- Job: the pressure shell of a hand-held cream dispenser, between a closed base and a screwed neck. 50,000 a year.
- Datum: the table it stands on; heights are on the bottle's axis.
- Base: 80 mm outside diameter, butt-joined at 14 mm.
- Neck ring: seats at 166 mm on a 45.4 mm face, with a 43.3 mm spigot pointing down. The joint must be gas-tight.
- Head: its skirt ends at 167 mm and is 59.6 mm across.
- Squeeze lever: its tip comes to 44 mm from the axis at a height of 148 mm. Leave at least 10 mm there.
- Shell, base and neck together hold at least 0.6 litre.
- Pressure: 14 bar in use and 30 bar on charging, which pulls the neck upward with 4.9 kN.
- Wetted by cream; washed in a commercial dishwasher.

Cream, detergent and a welded neck point to 304 stainless sheet. At 1.2 mm thick, 30 bar gives a hoop stress of 3 × 38.8 / 1.2 = 97 MPa, well under yield.

The shell is widest at its open lower end and only narrows upward, so it can be deep-drawn shoulder first and slid off the punch. The neck hole is then pierced at 43.5 mm, which leaves the spigot 0.1 mm a side.

From 22 mm up, the flank curves inward on a 950 mm radius. At the lever's tip the radius is down to about 32 mm, which leaves 12 mm; a straight wall would leave 4.

A 35° cone closes the shoulder, because a flat top would bend under the pressure. Its outer radii are 10 mm at the flank and 3.6 mm at the top, three thicknesses or more, so the sheet draws without tearing. A narrow flat remains round the hole for the neck ring.

The model, in CadQuery:

```python
"""Bottle."""

import math
import cadquery as cq

bottle_d, belly_z, flank_r = 80, 22, 950
shoulder_z = 166
brow_d = 48
brow_r = 3.6
shoulder_slope = 35
shoulder_r = 10
bottle_t = 1.2
seam_z = 14
neck_hole = 43.5


def bottle_form(inset=0):
    """The room inside the outer face of the bottle's wall and shoulder, or inside a face that lies further in."""
    r, flank = bottle_d / 2 - inset, flank_r - inset
    slope = math.radians(shoulder_slope)
    brow = (brow_d / 2 - inset * math.tan(slope / 2), shoulder_z - inset)

    def on_flank(angle):
        return (r - flank + flank * math.cos(angle), belly_z + flank * math.sin(angle))

    # the shoulder is where the sloping line from the brow meets the flank's arc
    line_distance = (brow[0] - r + flank) * math.sin(slope) + (brow[1] - belly_z) * math.cos(slope)
    shoulder_angle = math.asin(line_distance / flank) - slope
    shoulder = on_flank(shoulder_angle)

    section = (
        cq.Sketch()
        .segment(brow, (0.0, brow[1]))
        .segment((0.0, seam_z))
        .segment((r, seam_z))
        .segment((r, belly_z))
        .arc((r, belly_z), on_flank(shoulder_angle / 2), shoulder)
        .close()
        .assemble()
        .vertices(cq.selectors.NearestToPointSelector((*shoulder, 0)))
        .fillet(shoulder_r - inset)
        .reset()
        .vertices(cq.selectors.NearestToPointSelector((*brow, 0)))
        .fillet(brow_r - inset)
        .reset()
    )
    return cq.Workplane("XZ").placeSketch(section).revolve(360, (0, 0, 0), (0, 1, 0))


bottle = (
    bottle_form()
    .cut(bottle_form(bottle_t))
    .faces(">Z")
    .workplane(origin=(0, 0, shoulder_z))
    .hole(neck_hole)
)

result = bottle
```
